- Closes a mains inlet box on the deck of a stage instrument, so that no finger reaches 230 V parts.
- The box so far is a channel with a floor, a front wall and a rear wall: 76 mm wide, 70 mm deep, 61.7 mm high. Its top and both sides are open, and the upper corners of its walls are rounded to 3 mm.
- Datum: the middle of the channel, on the deck.
- Deck holes for M4 screws: 51.7 mm to the left and right, halfway along the depth.
- Another bracket stands 69 mm to the left.
- It must come off only with a tool, and go on after the box is wired.
- If it conducts, it must be earthed; the deck is bare metal and earthed.
- Dry halls, occasional knocks. One a year.

Three sides are open, so a single hat-shaped piece closes them: a roof, two walls and two feet. It drops on from above once the wiring is done, and it comes off only with tools.

I make it of 1.9 mm stainless 304, laser-cut and folded four times, which needs no tools of its own. Bare steel feet, screwed to the bare deck, earth it without a separate wire. A plastic cover, folded hot or printed, would need no earth, but steel is stiffer and can't burn.

Inside it is 76.6 mm wide and 62 mm high, so it slips over the channel with 0.3 mm at each side and at the top, far too little for a finger. It is 70 mm deep, flush with the channel's front and rear walls.

The feet stand out 18 mm from the walls, room for the M4 heads and a driver beside them. They end 58 mm from the middle, 11 mm short of the neighbouring bracket. Their outer corners are rounded to 3 mm.

CAD program (CadQuery, mm):

```python
"""Inlet cover."""

import cadquery as cq

SIDES = (-1, 1)  # left, right
CLEAR = {3: 3.4, 4: 4.5, 5: 5.5, 6: 6.6, 8: 9, 10: 11}
SHEET_T, BEND_R, CORNER_R = 1.9, 2, 3  # sheet, inside of the bends, corners of the feet
BOX = (76, 70, 62)
BOX_PLAY = 0.3
BOX_FOOT = 18
COVER_SCREW_X = BOX[0] / 2 + BOX_PLAY + SHEET_T + 11.5

w, d, h = BOX
inner = w / 2 + BOX_PLAY
outer = inner + SHEET_T
foot_end = outer + BOX_FOOT
half = [
    (outer, h + SHEET_T),
    (outer, SHEET_T),
    (foot_end, SHEET_T),
    (foot_end, 0),
    (inner, 0),
    (inner, h),
]
cover = (
    cq.Workplane("XZ")
    .polyline(half + [(-x, z) for x, z in half[::-1]])
    .close()
    .extrude(d / 2, both=True)
)

# inside of the bends, then outside
bends = cover.edges("|Y").filter(lambda e: abs(e.Center().x) < outer + 1)
cover = bends.filter(lambda e: SHEET_T / 2 < e.Center().z < h + SHEET_T / 2).fillet(BEND_R)
bends = cover.edges("|Y").filter(lambda e: abs(e.Center().x) < outer + 1)
cover = bends.filter(
    lambda e: e.Center().z < SHEET_T / 2 or e.Center().z > h + SHEET_T / 2
).fillet(BEND_R + SHEET_T)

cover = cover.edges("|Z and (<X or >X)").fillet(CORNER_R)
cover = (
    cover.copyWorkplane(cq.Workplane("XY", origin=(0, 0, SHEET_T)))
    .pushPoints([(s * COVER_SCREW_X, 0) for s in SIDES])
    .hole(CLEAR[4], SHEET_T)
)

result = cover
```
